This shaft carries the rotor of a small stepper motor and drives a gear in front of it. Distances are from the motor's mounting face, minus meaning inside the motor.

- Bearings, 4 × 8 × 3 mm: from −3 to 0 and from −25 to −22. Their inner rings are 5.2 mm across at the faces and must be held tight.
- Two rotor cores, each with a 5.00 mm bore and 5.25 mm long, pressed on from opposite ends. Between them, centred at −12.5, sits a ring magnet with a 5.7 mm bore, 1.5 mm thick. It is brittle and must not take the press load.
- The magnet's field must not leak through the shaft.
- Gear: 4 mm bore, 9 mm deep, stopping on the shaft's end at 11.5. An M2 set screw bears on it at 5.3.
- Torque: 50 N mm.

3,000 a year, and more for ungeared motors.

Steel that conducts flux would short the magnet from core to core, so the shaft is stainless 303, turned and ground. It is 36.5 mm long.

In the middle a 5.6 mm collar fits inside the magnet. It is 1.54 mm long, 0.04 mm more than the magnet, so each core stops against the collar and the press load misses the magnet. The core seats are 5.01 mm, for 0.01 mm of grip, with short tapers to lead the cores on.

Beyond the seats the shaft drops to 4.9 mm. The cores slide freely over that, and its ends are the shoulders for the bearings, touching only the inner rings. The journals are 4.002 mm; a tighter fit would use up the play of such small bearings.

In front of the journal a 3.8 mm relief lets the grinding wheel run out. The gear's seat is 3.995 mm, a sliding fit, with a flat 0.5 mm deep and 8 mm long under the set screw.

The part in OpenSCAD (millimetres):

```openscad
// Motor shaft. z = 0 is its rear end, 25 mm behind the motor's mounting face; z runs forward, to the gear.

$fn = 96;

LEAD = 0.3;  // lead-in of fits
REGISTER = 0.005;  // off a spigot that centres one piece in the next
TIGHT = 0.01;  // interference of a press fit
BEARING_GRIP = 0.002;  // on a journal; more would take up a miniature bearing's play
FLAT_DEPTH = 0.5;
SHEET = 0.35;
STATOR_SHEETS = 40;
CORE_SHEETS = 15;
FRONT_CAP_L = 5.5;
STATOR_L = STATOR_SHEETS * SHEET;
CORE_L = CORE_SHEETS * SHEET;
CORE_BORE = 5;
MAGNET_T = 1.5;
CORE_STOP_D = 5.6;  // each core is pressed up to this collar, which spares the magnet
CORE_STOP_L = MAGNET_T + 0.04;
ABUTMENT_D = 4.9;  // backs the bearings, and passes through the cores
MOTOR_SHAFT_D = 4;
MOTOR_SHAFT_OUT = 11.5;
MOTOR_FLAT_L = 8;
MOTOR_JOURNAL_D = MOTOR_SHAFT_D + BEARING_GRIP;
RELIEF_D = 3.8;  // the wheel runs out here, between the journal and the gear's seat
RELIEF_W = 0.8;
MOTOR_BEARING_W = 3;
BEARING_SETBACK = 2.5;  // from the stack to each motor bearing
FRONT_SEAT = BEARING_SETBACK + MOTOR_BEARING_W;
STATOR_AT = -FRONT_CAP_L - STATOR_L;
MOTOR_SHAFT_AT = STATOR_AT - FRONT_SEAT;
MOTOR_SHAFT_L = MOTOR_SHAFT_OUT - MOTOR_SHAFT_AT;
COLLAR_END = MOTOR_BEARING_W + STATOR_L + 2 * BEARING_SETBACK;
JOURNAL_END = COLLAR_END + MOTOR_BEARING_W + 1;
CORE_STOP_FROM = FRONT_SEAT + (STATOR_L - CORE_STOP_L) / 2;
CORE_STOP_END = CORE_STOP_FROM + CORE_STOP_L;

seat = CORE_BORE + TIGHT;
end = MOTOR_SHAFT_D - REGISTER;
eps = 0.01;

// Half section: radius, z
module profile() {
    polygon([
        [0, 0],
        [MOTOR_JOURNAL_D / 2 - LEAD, 0],
        [MOTOR_JOURNAL_D / 2, LEAD],
        [MOTOR_JOURNAL_D / 2, MOTOR_BEARING_W],
        [ABUTMENT_D / 2, MOTOR_BEARING_W],
        // lead-ins for the cores, on either side of the collar
        [ABUTMENT_D / 2, CORE_STOP_FROM - CORE_L - LEAD],
        [seat / 2, CORE_STOP_FROM - CORE_L],
        [seat / 2, CORE_STOP_FROM],
        [CORE_STOP_D / 2, CORE_STOP_FROM],
        [CORE_STOP_D / 2, CORE_STOP_END],
        [seat / 2, CORE_STOP_END],
        [seat / 2, CORE_STOP_END + CORE_L],
        [ABUTMENT_D / 2, CORE_STOP_END + CORE_L + LEAD],
        [ABUTMENT_D / 2, COLLAR_END],
        [MOTOR_JOURNAL_D / 2, COLLAR_END],
        [MOTOR_JOURNAL_D / 2, JOURNAL_END],
        [RELIEF_D / 2, JOURNAL_END],
        [RELIEF_D / 2, JOURNAL_END + RELIEF_W],
        [end / 2, JOURNAL_END + RELIEF_W],
        [end / 2, MOTOR_SHAFT_L - LEAD],
        [end / 2 - LEAD, MOTOR_SHAFT_L],
        [0, MOTOR_SHAFT_L]
    ]);
}

module shaft() {
    difference() {
        rotate_extrude() profile();
        // flat
        translate([MOTOR_SHAFT_D / 2 - FLAT_DEPTH, -MOTOR_SHAFT_D / 2, MOTOR_SHAFT_L - MOTOR_FLAT_L])
            cube([MOTOR_SHAFT_D, MOTOR_SHAFT_D, MOTOR_FLAT_L + eps]);
    }
}

shaft();
```
